The forearm of a six-axis arm rolls about its own axis and carries the wrist. Distances run from the root's joint face, angles from a root thread.

- Root neighbour: recess Ø54, 7 deep, with twelve M3 screw heads on Ø40 that stand 3 high on its floor; eight M3 threads on Ø66; a 3 mm dowel at radius 33, +22.5°; a 3 mm zeroing pin at radius 34.8, -22.5°, which must pass freely.
- Wrist, joint face at 309: recess Ø40, 32 deep; eight M3 threads on Ø58, in line with the root's; a 3 mm dowel at radius 29, -22.5°.
- A ball bearing 15 × 28 × 7 is held from 314 to 321. A Ø16 tube turns in it and runs the whole length.
- Worst load at the root: 120 N m bending, 34 N m twist.
- All screws go in from outside, with the neighbours in place.
- Low mass; no hard tooling; 300 a year.

A hollow spindle suits a part that is bent most at its root and must let a tube through. At 300 a year without hard tooling it is sand-cast in A356 on one core, with both ends turned. It swells from 56 mm at the root neck to 68 at the belly, and narrows to 48 at the tip. At the root neck the stress is 120,000 / 10,200 = 12 N/mm².

Eight flutes follow the screws. Their floors fall from 30.5 to 27 mm radius, so a ball-ended driver reaches both flanges past the belly. The least wall under them is 4 mm.

The tip's spigot is 15.5 mm long, because it holds the bearing: a Ø28 seat with a shoulder behind it and a circlip groove in front.

At both ends, spigot and dowel would fight over the centre: a round hole, 3.00 wide, has no play, and the spigot's own play forgives only 0.01 mm of error in the dowel's radius. Each dowel's hole is therefore a radial slot, 3.02 wide and 1 mm longer: the spigot centres, and the dowel only sets the angle.

CAD program (FreeCAD, mm):

```python
"""Forearm."""

import math
import FreeCAD as App
import Part
from FreeCAD import Vector

CLEARANCE = {2.5: 2.9, 3: 3.4, 4: 4.5, 5: 5.5, 6: 6.6, 8: 9, 12: 14}
LEAD = 0.5  # lead-in chamfer of seats and spigots
SLIP = 0.02  # play of a spigot or hub, taken off the shaft; where a bought dowel needs it, it is added to the slot or hole
SLOT_RUN, SLOT_LEAD = 1, 0.3  # a dowel's slot: how much longer than wide, and its lead-in
STOCK = 2.5  # machining stock on castings
ORIGIN, PZ = Vector(0, 0, 0), Vector(0, 0, 1)


def ring(circle, count, start=0):
    return [polar(circle / 2, start + k * 360 / count) for k in range(count)]


def polar(r, angle):
    return (r * math.cos(math.radians(angle)), r * math.sin(math.radians(angle)))


def outline(points):
    """A face in x and z through corners (r, z) or (r, z, radius)."""
    corners = [Vector(p[0], 0, p[1]) for p in points]
    bends = []
    for k, corner in enumerate(corners):
        if len(points[k]) == 2:
            bends.append([corner])
            continue
        radius = points[k][2]
        a = (corners[k - 1] - corner).normalize()
        b = (corners[(k + 1) % len(corners)] - corner).normalize()
        half = a.getAngle(b) / 2
        reach = radius / math.tan(half)
        middle = corner + (a + b).normalize() * (radius / math.sin(half) - radius)
        bends.append([corner + a * reach, middle, corner + b * reach])
    edges = []
    for k, bend in enumerate(bends):
        edges.append(Part.LineSegment(bends[k - 1][-1], bend[0]).toShape())
        if len(bend) == 3:
            edges.append(Part.Arc(*bend).toShape())
    return Part.Face(Part.Wire(edges))


def turn(points):
    """Revolves the half section (r, z) about the z axis."""
    return outline(points).revolve(ORIGIN, PZ, 360)


def band(inner, outer, z0, z1):
    return [(inner / 2, z0), (outer / 2, z0), (outer / 2, z1), (inner / 2, z1)]


def dowel_slot(r, angle, z, width, depth):
    """The slot of a dowel that only clocks a piece. It points to the z axis; a negative depth goes down."""
    x0, x1, w = r - SLOT_RUN / 2, r + SLOT_RUN / 2, width / 2
    plan = Part.Wire([
        Part.LineSegment(Vector(x0, -w, z), Vector(x1, -w, z)).toShape(),
        Part.Arc(Vector(x1, -w, z), Vector(x1 + w, 0, z), Vector(x1, w, z)).toShape(),
        Part.LineSegment(Vector(x1, w, z), Vector(x0, w, z)).toShape(),
        Part.Arc(Vector(x0, w, z), Vector(x0 - w, 0, z), Vector(x0, -w, z)).toShape(),
    ])
    return Part.Face(plan).extrude(Vector(0, 0, depth)).rotated(ORIGIN, PZ, angle)


FOREARM = 420  # axis 3 to axis 5
HOLLOW_OUTZ = 20  # from the seat of the reducer that rolls the forearm to its output face
BEARINGS = {"684": (4, 9, 4), "686": (6, 13, 5), "698": (8, 19, 6), "6805": (25, 37, 7), "6902": (15, 28, 7)}
FLUTES = 8
FLUTE_R = 8
ROLL_UNIT_X = -35
ROLL_ZERO_AT = [polar(34.8, -22.5)]  # the zeroing pin, along the forearm, through its root flange and the root neighbour
RING_X = ROLL_UNIT_X - HOLLOW_OUTZ
RING_L = 13
ARM_X, WRIST_FACE = RING_X - RING_L, 43
ARM_L = FOREARM + ARM_X - WRIST_FACE
ARM_FLANGES, ARM_FLANGE_T, ARM_FILLET, ARM_SPIGOTS, ARM_ROOT, ARM_NOSE = (75, 66), 5, 1.5, (54, 40), 3.5, 15.5
ARM_NECKS, ARM_BELLY, ARM_FLUTE, ARM_CIRCLES = (28, 24), (140, 34), (30.5, 27), (66, 58)
ARM_ROOM = [(22, -4), (24.5, 80), (24.5, 170), (21.5, 250), (18.5, 296), (9, 303)]
ARM_SPOTS = [ring(circle, FLUTES) for circle in ARM_CIRCLES]
ARM_SLOTS = [(ARM_CIRCLES[0] / 2, 180 / FLUTES, 0, 3 + SLIP, ARM_FLANGE_T + 0.5), (ARM_CIRCLES[1] / 2, -180 / FLUTES, ARM_L, 3 + SLIP, -ARM_FLANGE_T - 0.5)]  # a dowel clocks each end, and its spigot centres it
TUBE_BEARING_X = 31  # from the wrist centre
TUBE_SHOULDER_X = TUBE_BEARING_X + BEARINGS["6902"][2]
ARM_BORE = [(28, TUBE_SHOULDER_X - WRIST_FACE + ARM_NOSE), (22, 25)]
ARM_GROOVE = (29.4, ARM_L + WRIST_FACE - TUBE_BEARING_X, ARM_L + WRIST_FACE - TUBE_BEARING_X + 1.3)  # DIN 472 28 x 1.2


def spindle(start, belly, end, before, after):
    """Revolves an arc from start through belly to end, with the lines (r, z) before and after it."""
    arc = Part.Arc(*[Vector(r, 0, z) for r, z in (start, belly, end)]).toShape()
    lines = Part.makePolygon([Vector(r, 0, z) for r, z in [end, *after, *before, start]])
    return Part.Face(Part.Wire([arc] + lines.Edges)).revolve(ORIGIN, PZ, 360)


def cast_flange(d, t, spigot, h, neck):
    """(r, z) of a link's end as cast, from the axis to the neck; z = 0 is its joint face."""
    return [(0, -h - STOCK - 3), (spigot / 2 + STOCK, -h - STOCK), (spigot / 2 + STOCK, -STOCK - 0.5), (d / 2 + STOCK, -STOCK + 0.3), (d / 2 + STOCK, t + 1.5), (neck + 0.5, t + 2.5)]


def turned_flange(d, t, spigot, h, neck, root):
    """(r, z) of the same end as turned."""
    r = (spigot - SLIP) / 2
    return [(r - LEAD, -h), (r, -h + LEAD), (r, 0), (d / 2 - LEAD, 0), (d / 2, LEAD), (d / 2, t), (neck + 0.7, t, root), (neck + 0.7, t + 3)]


def flipped(points, length):
    return [(r, length - z, *more) for r, z, *more in points[::-1]]


def turn_end(points):
    """All that lies outside and beyond the line (r, z)."""
    out = 10 * math.copysign(1, points[0][1] - points[-1][1])
    return turn([(0, points[0][1]), *points, (60, points[-1][1]), (60, points[0][1] + out), (0, points[0][1] + out)])


def flutes(r0, z0, r1, z1):
    """Round-bottomed flutes whose floor runs from (r0, z0) to (r1, z1)."""
    a, b = Vector(r0 + FLUTE_R, 0, z0), Vector(r1 + FLUTE_R, 0, z1)
    flute = Part.makeCylinder(FLUTE_R, (b - a).Length, a, b - a)
    return [flute.rotated(ORIGIN, PZ, k * 360 / FLUTES) for k in range(FLUTES)]


ARM_ENDS = [turned_flange(d, ARM_FLANGE_T, spigot, h, neck, ARM_FILLET) for d, spigot, h, neck in zip(ARM_FLANGES, ARM_SPIGOTS, (ARM_ROOT, ARM_NOSE), ARM_NECKS)]
ARM_FLUTES = (ARM_FLUTE[0], 14, ARM_FLUTE[1], ARM_L - 20)


def forearm_outside():
    root = cast_flange(ARM_FLANGES[0], ARM_FLANGE_T, ARM_SPIGOTS[0], ARM_ROOT, ARM_NECKS[0])
    tip = cast_flange(ARM_FLANGES[1], ARM_FLANGE_T, ARM_SPIGOTS[1], ARM_NOSE, ARM_NECKS[1])
    neck = ARM_FLANGE_T + 3.2
    return spindle((ARM_NECKS[0], neck), ARM_BELLY[::-1], (ARM_NECKS[1], ARM_L - neck), root, flipped(tip, ARM_L))


def forearm_room(prints=10):
    (r0, z0), (r1, z1) = ARM_ROOM[0], ARM_ROOM[-1]
    return turn([(0, z0 - prints - 1), (r0, z0 - prints), *ARM_ROOM, (r1, ARM_L + ARM_NOSE + prints), (0, ARM_L + ARM_NOSE + prints + 0.5)])


arm = forearm_outside().cut(forearm_room())
arm = arm.cut(turn_end(ARM_ENDS[0]))
arm = arm.cut(turn_end(flipped(ARM_ENDS[1], ARM_L)[::-1]))

# bearing seat with its lead-in, and the bore behind it
top = ARM_L + ARM_NOSE
(seat, shoulder), (inner, floor) = ARM_BORE
arm = arm.cut(turn([(0, top), (seat / 2 + LEAD, top), (seat / 2, top - LEAD), (seat / 2, top - shoulder), (inner / 2, top - shoulder), (inner / 2, top - floor), (0, top - floor)]))
arm = arm.cut(turn(band(20, *ARM_GROOVE)))

for flute in flutes(*ARM_FLUTES):
    arm = arm.cut(flute)

# screw holes of both flanges, and the hole of the zeroing pin
for spots, z in ((ARM_SPOTS[0] + ROLL_ZERO_AT, 0), (ARM_SPOTS[1], ARM_L - ARM_FLANGE_T - 2)):
    for x, y in spots:
        arm = arm.cut(Part.makeCylinder(CLEARANCE[3] / 2, ARM_FLANGE_T + 2, Vector(x, y, z)))

for slot in ARM_SLOTS:
    arm = arm.cut(dowel_slot(*slot))

# lead-in of the slots
mouths = []
for r, angle, z, width, depth in ARM_SLOTS:
    spot = Vector(*polar(r, angle), z)
    mouths += [e for e in arm.Edges if abs(e.CenterOfMass.z - z) < 0.01 and (e.CenterOfMass - spot).Length < width / 2 + SLOT_RUN]
arm = arm.makeChamfer(SLOT_LEAD, mouths)

result = arm
Part.show(result)
```
